A plastic gear on a robot's wheel drive sits on a metal hub, and something must keep it there.

- The hub's spigot is 28 mm across, and its end face is the datum. Eight M2.5 screws on a 22 mm circle pass through it into the servo's horn. A 6.5 mm bore in its middle leads to the horn's own screw, and must stay open.
- The gear fits over the spigot. Its recess is 40 mm across; the floor lies 0.2 mm below the datum and the gear's outer face 5 mm above it.
- Four 3 mm drive pins on a 35 mm circle end level with the datum, and must not creep out.
- The screws' clamping force must not reach the plastic.
- Nothing may stand out of the recess; the screw heads are 2.5 mm high.
- Spur teeth give hardly any thrust; allow 100 N outward for knocks.
- Indoor air, no cover. Eight a year.

A flat disc does this. It seats on the spigot's end face, so the screws clamp metal on metal, and the gear below keeps its 0.2 mm of play.

The diameter is 39 mm. That leaves 0.5 mm all round in the recess, and covers the pins, whose outer edges reach 38 mm. The rim overlaps the gear by 5.5 mm.

At 2 mm thick, disc and screw heads together rise 4.5 mm, half a millimetre below the gear's face. A knock of 100 N, spread round the rim's edge, bends it with about 10 MPa.

It is laser-cut from DC01 sheet, with eight 2.9 mm holes and a 6.5 mm hole in the middle. Tumbling takes off the burrs. The disc is then blackened and oiled; it is the oil in the black layer that keeps rust off.

The model, in FreeCAD:

```python
"""Drive cap."""

import math

import FreeCAD as App
import Part
from FreeCAD import Vector

CLEAR = {2: 2.4, 2.5: 2.9, 3: 3.4, 4: 4.5, 5: 5.5, 6: 6.6, 8: 8.5}  # clearance drills
SHEET = 2  # thickness of the disc
HORN_CIRCLE_D = 22
HORN_SCREW = 2.5
HORN_SCREWS = 8  # in the large servo's horn; they hold 12 N m
HORN_SCREW_WAY_D = 6.5
DRIVE_CAP_D = 39


def polar(radius, angle):
    return radius * math.cos(math.radians(angle)), radius * math.sin(math.radians(angle))


def circle_of(d, count=4, start=45):
    return [polar(d / 2, start + 360 * k / count) for k in range(count)]


def drill(shape, points, d):
    """Through holes, square to the disc."""
    return shape.cut([Part.makeCylinder(d / 2, SHEET + 2, Vector(x, y, -1)) for x, y in points])


cap = Part.makeCylinder(DRIVE_CAP_D / 2, SHEET)
cap = drill(cap, [(0, 0)], HORN_SCREW_WAY_D)
cap = drill(cap, circle_of(HORN_CIRCLE_D, HORN_SCREWS), CLEAR[HORN_SCREW])

result = cap
Part.show(result)
```
